A small boat's hull has round screw-out hatches in a soft plastic deck 4 mm thick. Something under the deck must take the hatch screws and keep the deck flat against a sponge gasket.

From the hatch centre, x across the boat and y along it:
- Deck opening: 141 mm across. The hatch's spigot, 140 mm across, reaches 7.5 mm below the deck.
- Six M4 screws on a 156 mm circle, the first on the x axis. They reach 8.5 mm below the deck.
- The screws squeeze the gasket from 4 to 2.5 mm, against rigid spacers.
- An electronics carrier starts at y = 80 mm. The hull's side is 98 mm away in x.
- The hull is closed: everything enters through the opening.
- Damp, sometimes salty air.
- 200 hatches a year.

Loose nuts would pull into the soft deck one by one, so I want a stiff ring with threads. A whole ring wider than the screw circle cannot pass a 141 mm opening. I split it into two equal halves, each with three M4 threads, which go in aslant. That makes 400 pieces a year.

Each half is laser cut from 6 mm 5052 aluminium, tapped and anodised. Six millimetres gives the M4 more than eight turns, and the plate spans the 78 mm between screws without following the deck's waves.

The bore is 142 mm, to clear the spigot, and the outside 169 mm. That leaves at least 4.5 mm of metal beside each thread. The tips are cut off at 78 mm from the centre, 2 mm short of the carrier. Each half stops 0.5 mm short of the middle, so the two never meet before the screws line up.

The part in CadQuery (millimetres):

```python
"""Hatch backing. Half a ring, so that it passes the opening. It takes three of the hatch's screws, and holds the deck flat against the gasket"""

import math
import cadquery as cq

HATCH_PCD = 156
HATCH_SCREWS = 6
BACKING, BACKING_REACH, BACKING_SPLIT = (142, 169, 6), 78, 1  # two half rings under the deck: bore, outside and thickness; their tips clear the electronics carrier


def sin(angle):
    return math.sin(math.radians(angle))


def cos(angle):
    return math.cos(math.radians(angle))


def ring_of(diameter, count, start=0):
    """Evenly spaced places on a pitch circle."""
    return [(diameter / 2 * cos(start + 360 * k / count), diameter / 2 * sin(start + 360 * k / count)) for k in range(count)]


def backing_screws():
    return [(x, y) for x, y in ring_of(HATCH_PCD, HATCH_SCREWS) if x > 0]


bore, outside, thick = BACKING
half = cq.Workplane("XY", origin=(BACKING_SPLIT / 2, 0, 0)).box(
    outside, 2 * BACKING_REACH, thick, centered=(False, True, False)
)
backing = (
    cq.Workplane("XY")
    .circle(outside / 2)
    .circle(bore / 2)
    .extrude(thick)
    .intersect(half)
    .edges("|Z and <X")
    .fillet(1)
    .faces(">Z")
    .workplane(origin=(0, 0, 0))
    .pushPoints(backing_screws())
    .hole(4)
)

result = backing
```
